This piece carries a whole 3.2 kg console server, hung by brackets at either end (mm; x from the middle, y from the port face, z from the underside). Sockets pass its port face from z 8, at x/width/opening top -202.5/17/36, -184/14.5/34, -164.7/18.6/39.5 and -123.2/59/34.5, and 3 mm lamps at x 209.1, z 10.4, 15.5, 20.6; at z 6 sit a board, with M3 at x/y -172/70, -84/20, 60/20, 200/20, 112/68, -206/118, -70/105, 8/105, -198/218, -110/208, -16/218, and two supplies, 44.45 by 95.25 round 70/137 and 155/137. M3 screws enter from below at -202.5/7, -164.7/7, ±62.75/233 and ±188.25/233, the last four into a rear panel whose corner tabs reach 14 forward in line with the sides; a cover, 432 by 42.4 inside, 240 long, takes M3 at ±62.75/7, ±188.25/7 and sideways at y 7, z 21.7, with electrical contact along its sides; brackets take M4 at y 31, 120, 209, z 12.2, 31.2; side air passes round y 66 and 174; M4 earth studs stand at 200/165, 200/190; 4,000 yearly.

One sheet of 1.0 mm galvanised steel forms floor, sides and port wall. It is turret-punched, bent six times and powder-coated, which needs no large die at this volume.

The sockets stand out through the port wall, so the board has to slide forward into place. The rear end therefore stays open.

The port wall has a 14 mm top lip and 14 mm corner tabs, wide enough for clinched M3 nuts at 7 mm. The side walls stop 0.6 mm short of the tabs, so each bends freely. They carry the M4 nuts for the brackets at both ends.

The pan is 431.4 mm wide, leaving 0.3 mm beside the cover. Nine dimples on each side, 0.34 mm high and 25 mm apart, bridge that gap and make contact. Powder would insulate them, so the dimples, the cover where they touch it and the floor round the earth studs are masked before coating.

Openings of 53 × 27 mm pass the side air. The floor is punched 5.4 mm for standoffs and 4 mm for earth studs, and countersunk for the screws from below.

CAD program (FreeCAD, mm):

```python
"""Base pan."""

import math
import FreeCAD as App
import Part
from FreeCAD import Vector

W, D, H = 434, 240, 43.4  # under the 43.65 of 1U when painted
T = 1.0
R = 0.8
PLAY, SEAM = 0.3, 0.6  # between cover and pan, before paint; between corner tab and side wall
PAN_W, PAN_H = W - 2 * (T + PLAY), H - T
FLAT_X, WALL_TOP = PAN_W / 2 - R - T, PAN_H - R - T  # where the bends begin
LIP = 14  # top lip and corner tabs of the port wall; the rear panel's tabs reach as far
SCREW_X, SCREW_Y = [125.5 * (i - 1.5) for i in range(4)], 7
NUT = {3: (4.2, 6.3, 1.5), 4: (5.4, 7.9, 2)}  # self-clinching nuts: hole, body, height
CSK_M3 = (5.6, 4.2)
VENT_Y = (66, D - 66)
VENT_SIZE = (53, 27)
GRIP = 0.04  # overlap of dimples and cover; the springy side walls really give several times as much
DIMPLE, DIMPLE_Z, DIMPLE_Y = (2, PLAY + GRIP), 38, range(20, D, 25)  # contacts across the side seams
EAR_Y = (31, D / 2)
EAR_Z = (-9.5, 9.5)
STANDOFF_D = 5.4
BOARD_SCREWS = [(-172, 70), (-84, 20), (60, 20), (200, 20), (112, 68), (-206, 118), (-70, 105), (8, 105),
                (-198, 218), (-110, 208), (-16, 218)]
FEED_X = (70, 155)
PSU_Y = 137
PSU_HOLES = (44.45, 95.25)
PSU_SCREWS = [(x + i * PSU_HOLES[0] / 2, PSU_Y + j * PSU_HOLES[1] / 2) for x in FEED_X for i in (-1, 1) for j in (-1, 1)]
STUD_D = 4
BOND_X = 200
BOND_Y = (190, 165)
SILL = 7.4

# sockets: x, width and top of the window
LAN = (-202.5, 18, 36)
CAGE = (-184, 15.2, 34)
CONSOLE = (-164.7, 19.5, 39.5)
SERIAL = (-123.2, 60.2, 34.5)
LAMP_X = 209.1
LAMP_Z = (20.6, 15.5, 10.4)
LAMP_HOLE = 3.8

X, Y, Z = Vector(1, 0, 0), Vector(0, 1, 0), Vector(0, 0, 1)


def window(x, w, top):
    return x, (top + SILL) / 2, w, top - SILL


PORT_WINDOWS = [window(*s) for s in (LAN, CAGE, CONSOLE, SERIAL)]
FLOOR_SEATS = [(x, D - SCREW_Y) for x in SCREW_X]
SPACERS = [(s[0], SCREW_Y) for s in (LAN, CONSOLE)]
PAN_STUDS = [(BOND_X, y) for y in BOND_Y]
SIDE_Y = (EAR_Y[0], EAR_Y[1], D - EAR_Y[0])
SIDE_SEATS = [(y, H / 2 + z) for y in SIDE_Y for z in EAR_Z]


def bent(origin, along, up, w, left, right, t=T, r=R):
    """Section of a bent sheet: a centred base of outer width w, with a flange up to the given height at each end."""
    x, outer = w / 2, r + t
    flat = x - outer
    a, b = outer * math.sqrt(0.5), r * math.sqrt(0.5)

    def line(*points):
        return Part.LineSegment(*[origin + along * i + up * j for i, j in points]).toShape()

    def arc(*points):
        return Part.Arc(*[origin + along * i + up * j for i, j in points]).toShape()

    return Part.Face(Part.Wire([
        line((-x, left), (-x, outer)),
        arc((-x, outer), (-flat - a, outer - a), (-flat, 0)),
        line((-flat, 0), (flat, 0)),
        arc((flat, 0), (flat + a, outer - a), (x, outer)),
        line((x, outer), (x, right)),
        line((x, right), (x - t, right)),
        line((x - t, right), (x - t, outer)),
        arc((x - t, outer), (flat + b, outer - b), (flat, t)),
        line((flat, t), (-flat, t)),
        arc((-flat, t), (-flat - b, outer - b), (t - x, outer)),
        line((t - x, outer), (t - x, left)),
        line((t - x, left), (-x, left)),
    ]))


def end_wall(flange, windows):
    """A wall with its top lip, bottom flange, corner tabs and windows."""
    wall = bent(Vector(-FLAT_X, 0, PAN_H / 2), Z, Y, PAN_H, flange, LIP).extrude(X * (2 * FLAT_X))
    tabs = bent(Vector(0, 0, R + T), X, Y, PAN_W, LIP, LIP).extrude(Z * (WALL_TOP - R - T))
    return wall.fuse(tabs).cut([
        Part.makeBox(w, T, h, Vector(x - w / 2, 0, z - h / 2)) for x, z, w, h in windows
    ])


def dimples(under):
    """Cones on both side walls, that far under the outer face."""
    return [
        Part.makeCone(DIMPLE[0] / 2 + DIMPLE[1], DIMPLE[0] / 2, DIMPLE[1],
                      Vector(s * (PAN_W / 2 - under), y, DIMPLE_Z), Vector(s, 0, 0))
        for s in (-1, 1) for y in DIMPLE_Y
    ]


def floor_holes(points, d):
    return [Part.makeCylinder(d / 2, T, Vector(x, y, 0)) for x, y in points]


def side_holes(points, d):
    """Holes through both side walls."""
    return [Part.makeCylinder(d / 2, W, Vector(-W / 2, y, z), X) for y, z in points]


side_walls = bent(Vector(0, LIP + SEAM, 0), X, Z, PAN_W, WALL_TOP, WALL_TOP).extrude(Y * (D - 2 * (LIP + SEAM)))
pan = end_wall(D, PORT_WINDOWS).fuse(side_walls).removeSplitter()

# front wall and side walls
pan = pan.cut([Part.makeCylinder(LAMP_HOLE / 2, T, Vector(LAMP_X, 0, z), Y) for z in LAMP_Z])
pan = pan.cut([
    Part.makeBox(W, VENT_SIZE[0], VENT_SIZE[1], Vector(-W / 2, y - VENT_SIZE[0] / 2, H / 2 - VENT_SIZE[1] / 2))
    for y in VENT_Y
])

# floor
pan = pan.cut(floor_holes(BOARD_SCREWS + PSU_SCREWS, STANDOFF_D))
pan = pan.cut(floor_holes(PAN_STUDS, STUD_D))

pan = pan.fuse(dimples(0)).cut(dimples(T))

# nuts in the lip, the corner tabs and the side walls
pan = pan.cut([Part.makeCylinder(NUT[3][0] / 2, T, Vector(x, SCREW_Y, PAN_H - T)) for x in SCREW_X])
pan = pan.cut(side_holes([(SCREW_Y, H / 2)], NUT[3][0]))
pan = pan.cut(side_holes(SIDE_SEATS, NUT[4][0]))

# countersinks from below
pan = pan.cut(floor_holes(FLOOR_SEATS + SPACERS, CSK_M3[1]))
pan = pan.cut([
    Part.makeCone(CSK_M3[0] / 2, CSK_M3[1] / 2, (CSK_M3[0] - CSK_M3[1]) / 2, Vector(x, y, 0))
    for x, y in FLOOR_SEATS + SPACERS
])

result = pan.removeSplitter()
Part.show(result)
```
